Three of these cradles carry the 175 mm tubular hull of an underwater vehicle from below, in chlorinated water. About the hull's axis, two decks lie with their tops 5 mm up and their inner edges 95 mm out on either side; M5 screws at ±130 fix the cradle alone, others at ±105 also draw down an upper clamp half, and side plates stand at ±150. Between cradle and hull lie two rubber strips, 3 mm thick, to be squeezed by 0.4 and spanning 28 mm along the axis, which load each side with about 310 N, and at the lowest point of the middle cradle an M6 nylon screw keys the hull; the year's need is 60.

The cradle has to hang from the decks, pass between them and hold a true radius. A strip of 1.9 mm stainless 316, laser-cut, rolled and bent, does all three without a tool of its own.

The inner radius is 87.5 + 3 − 0.4 = 90.1, which sets the rubber's squeeze. The outside comes to 92, so the arc clears the decks' edges by nearly 3 mm. The strip is 30 wide, 1 mm more than the rubber on each edge.

An 8 mm flat lies between the rolled arc and each bend. The ears rest on the decks and end at 140, 10 beyond the outer screws and 10 short of the side plates. Separate screws let the cradle stay in place when the hull is lifted out.

The ear's bend is the weak place: 310 N acts 3.7 mm inside the deck's edge, so stress is 310 × 3.7 ÷ (30 × 1.9²/6) = 64 MPa, well under yield. A 6.6 hole at the bottom takes the key; all three cradles have it, so that they are one part.

CAD program (CadQuery, mm):

```python
"""Hull cradle. The lower half of a band; turned over, its ears lie on top of the decks."""

from math import asin, atan, cos, hypot, sin
import cadquery as cq

SIDES = (-1, 1)  # port, starboard
CLEAR = {2: 2.4, 2.2: 2.5, 2.5: 2.9, 3: 3.4, 4: 4.5, 5: 5.5, 6: 6.6}  # clearance holes
SHEET_T = 10
HULL_D = 175
KEY_D = 6
BAND_W = 30
BAND_T = 1.9
BAND_BEND_R = 2
BAND_FLAT = 8
CLAMP_X, CRADLE_X, EAR_OVER, EAR_R = 105, 130, 10, 3  # the cradles hang on the decks by their outer screws; the inner ones draw the upper halves down
LINER_T = 3
LINER_SQUEEZE = 0.4
BAND_R = HULL_D / 2 + LINER_T - LINER_SQUEEZE
BAND_REACH = BAND_R + BAND_T + BAND_BEND_R
EAR_TOP = SHEET_T / 2 + BAND_T
CRADLE_EARS = (-EAR_TOP, (CLAMP_X, CRADLE_X))


def band_end(ear_z):
    """The angle over the level at which a band's arc ends, and the x at which its ear begins."""
    angle = asin((ear_z + BAND_T + BAND_BEND_R) / hypot(BAND_REACH, BAND_FLAT)) + atan(BAND_FLAT / BAND_REACH)
    return angle, BAND_REACH * cos(angle) + BAND_FLAT * sin(angle)


def band(ear_z, holes):
    """About the hull's axis, which is its y, with the arc upward."""
    (angle, root), tip = band_end(ear_z), holes[-1] + EAR_OVER
    profile = cq.Workplane("XZ").moveTo(-tip, ear_z + BAND_T)
    for skin, side in ((0, 1), (BAND_T, -1)):  # inner face to starboard, outer face back to port
        r, ear = BAND_R + skin, ear_z + skin
        arc_x, arc_z = r * cos(angle), r * sin(angle)
        flat_x, flat_z = arc_x + BAND_FLAT * sin(angle), arc_z - BAND_FLAT * cos(angle)
        profile = (
            profile.lineTo(-side * tip, ear)
            .lineTo(-side * root, ear)
            .tangentArcPoint((-side * flat_x, flat_z), relative=False)
            .lineTo(-side * arc_x, arc_z)
            .threePointArc((0, r), (side * arc_x, arc_z))
            .lineTo(side * flat_x, flat_z)
            .tangentArcPoint((side * root, ear), relative=False)
            .lineTo(side * tip, ear)
        )
    return (
        profile.close()
        .extrude(BAND_W / 2, both=True)
        .edges("|Z")
        .fillet(EAR_R)
        .copyWorkplane(cq.Workplane("XY"))
        .pushPoints([(side * x, 0) for side in SIDES for x in holes])
        .hole(CLEAR[5])
    )


cradle = (
    band(*CRADLE_EARS)
    .copyWorkplane(cq.Workplane("XY", origin=(0, 0, BAND_R + BAND_T)))
    .hole(CLEAR[KEY_D])  # for the hull's key
)

result = cradle
```
